- Job: back up the rubber pad of a gripper finger. It is changed together with the pad when that wears.
- Datum: the far end; x runs from there toward the finger's root.
- Rubber pad: 37 × 22 mm, 1.5 mm thick, bonded to the front over its whole area.
- Finger: a flat face 10 mm wide behind the tip, from x = 15 to 36.5; there a 3.5 mm fillet begins, which leads to a shoulder at x = 40. Two countersunk M3 × 12 screws come through its 7 mm thickness at x = 21 and x = 29.
- Nothing hard may reach the pad from behind.
- Load: up to 310 N on the pad, at worst right at the far end.
- Parts to be gripped may stand close together, so the end should slip between them.
- 8,000 a year.

The pad fixes the area, 37 × 22 mm; thickness is the real choice. The screws reach 5 mm past the finger, so a 6 mm plate gives them 5 mm of thread and keeps their ends 1 mm below the pad. With that, the threads can run right through, which is simpler to tap.

The first 15 mm stand beyond the finger. A 310 N push at the very end bends the plate there with 310 × 15 / 132 = 35 MPa, so it hardly gives. The push also rocks the tip on the finger's end, and the farther screw then pulls with about 280 N, little for an M3.

The two corners at the free end are rounded to 4 mm; the others get 1 mm. That narrows the end but doesn't thin it: with a flat back it would meet a gap between parts as a square edge, 7.5 mm thick with the pad. So its back is bevelled, from 3 mm of thickness at the far end to the full 6 mm at x = 10, and with the pad the end is 4.5 mm thick; a push at the very end bends the bevelled part with at most 310 × 10 / 132 = 23 MPa. The back edge at x = 37 is bevelled too, as a square one would ride 0.04 mm up the finger's fillet. At 0.8 mm, this bevel starts 0.3 mm short of the fillet, which leaves room for the scatter of the screw holes. It is milled from 7075-T6 flat bar and anodised black.

The model, in OpenSCAD:

```openscad
// Fingertip.

$fn = 96;

PAD_WIDTH = 22;
PAD_LENGTH = 37;
FINGER_END = 163;
FINGERTIP = 6;
FINGERTIP_END = 3;  // thickness at the far end
END_BEVEL = 10;  // the length over which the back slopes to it
ROOT_BEVEL = 0.8;  // clears the fillet at the foot of the finger's flat
FINGERTIP_SCREWS = [134, 142];
END_RADIUS = 4;
ROOT_RADIUS = 1;
eps = 0.01;

// Along x from the tip's far end
module pad_outline() {
    hull()
        for (side = [-1, 1]) {
            translate([END_RADIUS, side * (PAD_WIDTH / 2 - END_RADIUS)])
                circle(r = END_RADIUS);
            translate([PAD_LENGTH - ROOT_RADIUS, side * (PAD_WIDTH / 2 - ROOT_RADIUS)])
                circle(r = ROOT_RADIUS);
        }
}

// A cutter across the pad, from its side view in x and z
module wedge(points) {
    rotate([90, 0, 0])
        linear_extrude(2 * PAD_WIDTH, center = true)
            polygon(points);
}

difference() {
    linear_extrude(FINGERTIP)
        pad_outline();

    // The back is at z = 0, the pad's side at z = FINGERTIP. Each bevel's wedge runs on past the end that it cuts
    end_rise = FINGERTIP - FINGERTIP_END;
    wedge([[2 * END_BEVEL, -end_rise], [-END_BEVEL, 2 * end_rise], [-END_BEVEL, -end_rise]]);
    wedge([[PAD_LENGTH - 2 * ROOT_BEVEL, -ROOT_BEVEL],
           [PAD_LENGTH + ROOT_BEVEL, -ROOT_BEVEL],
           [PAD_LENGTH + ROOT_BEVEL, 2 * ROOT_BEVEL]]);

    for (y = FINGERTIP_SCREWS)
        translate([FINGER_END - y, 0, -eps])
            cylinder(r = 1.5, h = FINGERTIP + 2 * eps);
}
```
